This plate finishes one end of a router's moving beam, a steel tube 350 wide and 450 high with 10 mm walls and 20 mm outer corner radii. It stiffens the end and carries four 20 mm posts for a light sheet cover, 140 to each side of the tube's centre and 170 above and below it. A fitter must still reach two switch leads that enter the tube about 310 and 340 mm from this end. Between them, 320 mm in, a 6 mm diaphragm crosses the tube; its opening, 200 wide and 280 high, is on the tube's centre. Production is 60 a year.

The end needs a stiff rim for the posts and an opening for an arm, so I make it a thick frame. It is S235, 12 mm thick, laser cut and welded to the tube.

Outside it measures 342 x 442, which is 4 mm inside the tube all round, and the step takes the fillet weld. Its 16 mm corners are the tube's 20 less that same 4.

The opening is 200 x 240, enough for a hand with a tool to reach 340 mm in. For the farther lead the hand goes on through the diaphragm's opening, which is as wide as this one and taller, and round its 65 mm rim to the tube's wall. Its 40 mm corners are easy on the forearm. The posts keep solid metal under them: at the sides each stands 30 mm clear of the opening and 21 from the plate's edge.

The part in build123d (millimetres):

```python
"""Near end plate."""

import math
from build123d import *

X, Y, Z = Vector(1, 0, 0), Vector(0, 1, 0), Vector(0, 0, 1)
CUT = Mode.SUBTRACT


def about(middle, width):
    """Both ends of a width, or a pair of holes."""
    return (middle - width / 2, middle + width / 2)


END_T = 12
BEAM_W = 350
BEAM_H = 450
HAND_HOLE = (200, 240)


def corners(points, closed):
    """Lines and arcs through points (u, v), or (u, v, radius) at a rounded corner."""
    spots, stops, edges = [Vector(*p[:2]) for p in points], [], []
    for k, (point, spot) in enumerate(zip(points, spots)):
        if len(point) == 2:
            stops.append((spot,))
            continue
        back, ahead = (spots[k - 1] - spot).normalized(), (spots[(k + 1) % len(spots)] - spot).normalized()
        half = math.acos(back.dot(ahead)) / 2
        leg = point[2] / math.tan(half)
        stops.append((spot + back * leg, spot + (back + ahead).normalized() * point[2] * (1 / math.sin(half) - 1), spot + ahead * leg))
    for k, stop in enumerate(stops):
        if len(stop) == 3:
            edges.append(Edge.make_three_point_arc(*stop))
        following = stops[(k + 1) % len(stops)][0]
        if (closed or k + 1 < len(stops)) and (following - stop[-1]).length > 1e-6:
            edges.append(Edge.make_line(stop[-1], following))
    return Wire(edges)


def outline(*points):
    with BuildSketch(mode=Mode.PRIVATE) as sketch:
        add(Face(corners(points, True)))
    return sketch.sketch


def oblong(u, v, radius=0):
    return outline(*[(a, b, radius) if radius else (a, b) for a, b in ((u[0], v[0]), (u[1], v[0]), (u[1], v[1]), (u[0], v[1]))])


def prism(sketch, axis, span, mode=Mode.ADD):
    """Extrudes a sketch along x (drawn in y, z), y (drawn in x, z) or z (drawn in x, y)."""
    plane, way = {"x": (Plane.YZ, X), "y": (Plane.XZ, Y), "z": (Plane.XY, Z)}[axis]
    extrude(sketch.moved(Pos(way * min(span)) * plane.location), max(span) - min(span), dir=way, mode=mode)


with BuildPart() as piece:
    prism(oblong(about(0, BEAM_W - 8), about(0, BEAM_H - 8), 16), "y", (-END_T, 0))
    prism(oblong(about(0, HAND_HOLE[0]), about(0, HAND_HOLE[1]), 40), "y", (-END_T, 0), CUT)

result = piece.part
```
